Background: plastic switch modules are placed by hand in the pockets of a work holder, where a robot drives their screws. These stops set where each module stands.

Requirements:
- Each stop sits in a slot of the holder, 12.1 mm wide and 8 mm deep, open at both ends, its floor level with the pocket's. Four of a holder's six slots cross its 15 mm rim, and two cross the 18 mm web between its two pockets.
- It is held by one M3 × 12 screw from below, through a 3.4 mm hole. In the rim the hole is 4 mm from the pocket, in the web it is in the middle. The screw stands 6.5 mm above the slot's floor.
- The stop's end stands 7 mm into the pocket from the rim; from the web, both ends stand 2 mm into their pockets.
- A module is pushed against the stop's end, and touches it above the holder's surface too.
- Visible faces of the modules must not be scratched.
- The driving torque, up to 1.2 N m, presses the module against its stops.
- Stops wear and are replaced on site with a hex key.
- Demand: 2,400 a year.

Acetal is softer than a metal stop, slides well and does not mark the modules. It also mills cleanly, and so small a block needs no mould.

The block is 22 × 12 × 12 mm. Its width leaves 0.1 mm in the slot, so the slot's sides keep it straight and a single screw is enough to hold it. Along the slot only that screw places it: the 3.4 mm hole lets the stop shift 0.2 mm either way, so the screw must be kept tight, and the bit's aim checked whenever a stop is replaced. At 12 mm high it stands 4 mm above the holder, which gives a module a taller face to meet and shows the operator where to push. The upright corners have a 1 mm radius.

The M3 thread comes from below and is 8 mm deep, so the screw's 6.5 mm never reaches its end. The hole is blind: the top stays closed and collects no dirt.

If 1.2 N m acts on a lever of only 17 mm, a stop sees about 70 N, or 0.6 MPa on the 10 × 12 mm flat of its end.

The model, in build123d:

```python
"""Locator."""

import math
from build123d import *

UP, DOWN, RIGHT, LEFT, BACK, FORWARD = (Vector(v) for v in ((0, 0, 1), (0, 0, -1), (1, 0, 0), (-1, 0, 0), (0, 1, 0), (0, -1, 0)))
CUT = Mode.SUBTRACT
ORIGIN = [Vector(0, 0, 0)]


def both(half, middle=0):
    """The two places half to each side of middle."""
    return (middle - half, middle + half)


def tan(degrees):
    return math.tan(math.radians(degrees))


PITCH = {3: 0.5, 4: 0.7, 5: 0.8, 6: 1, 8: 1, 10: 1, 12: 1.75}  # M8 and M10 are fine threads
DRILL_POINT = 118
LOCATOR = (22, 12, 12)


def outline(corners):
    """A face through corners (u, v); a third number rounds that corner."""
    with BuildSketch() as sketch:
        Polygon(*[c[:2] for c in corners], align=None)
        for u, v, radius in (c for c in corners if len(c) == 3 and c[2]):
            fillet(sketch.vertices().sort_by_distance((u, v, 0))[0], radius)
    return sketch.sketch


def oblong(us, vs, radius=0):
    return outline([(us[0], vs[0], radius), (us[1], vs[0], radius), (us[1], vs[1], radius), (us[0], vs[1], radius)])


def along_z(sketch, span, mode=Mode.ADD):
    """Extrudes a sketch in x, y over a span of z."""
    extrude(Plane.XY.offset(min(span)) * sketch, abs(span[1] - span[0]), dir=UP, mode=mode)


def turned(profile, mode=Mode.ADD):
    """Revolves corners (radius, z) about z."""
    revolve(Plane.XZ * outline(profile), Axis.Z, mode=mode)


def stepped_hole(steps, points, way, pointed=False):
    """A hole of (diameter, depth) steps from each point; pointed, it ends in the drill's cone."""
    d, depth = steps[-1]
    with BuildPart() as cutter:
        turned([(0, 0), *[(size / 2, z) for size, z in steps], (0, depth + pointed * d / 2 / tan(DRILL_POINT / 2))])
    with Locations(*[Plane(p, z_dir=way) for p in points]):
        add(cutter.part, mode=CUT)


def tap(m, depth, points, way, through=False):
    """A thread at its major diameter; a blind one is drilled three pitches deeper."""
    core = [] if through else [(m - PITCH[m], depth), (m - PITCH[m], depth + 3 * PITCH[m])]
    stepped_hole([(m, 0), (m, depth), *core], points, way, not through)


length, width, height = LOCATOR
with BuildPart() as piece:
    along_z(oblong(both(length / 2), both(width / 2), 1), (0, height))
    tap(3, 8, ORIGIN, UP)

result = piece.part
```
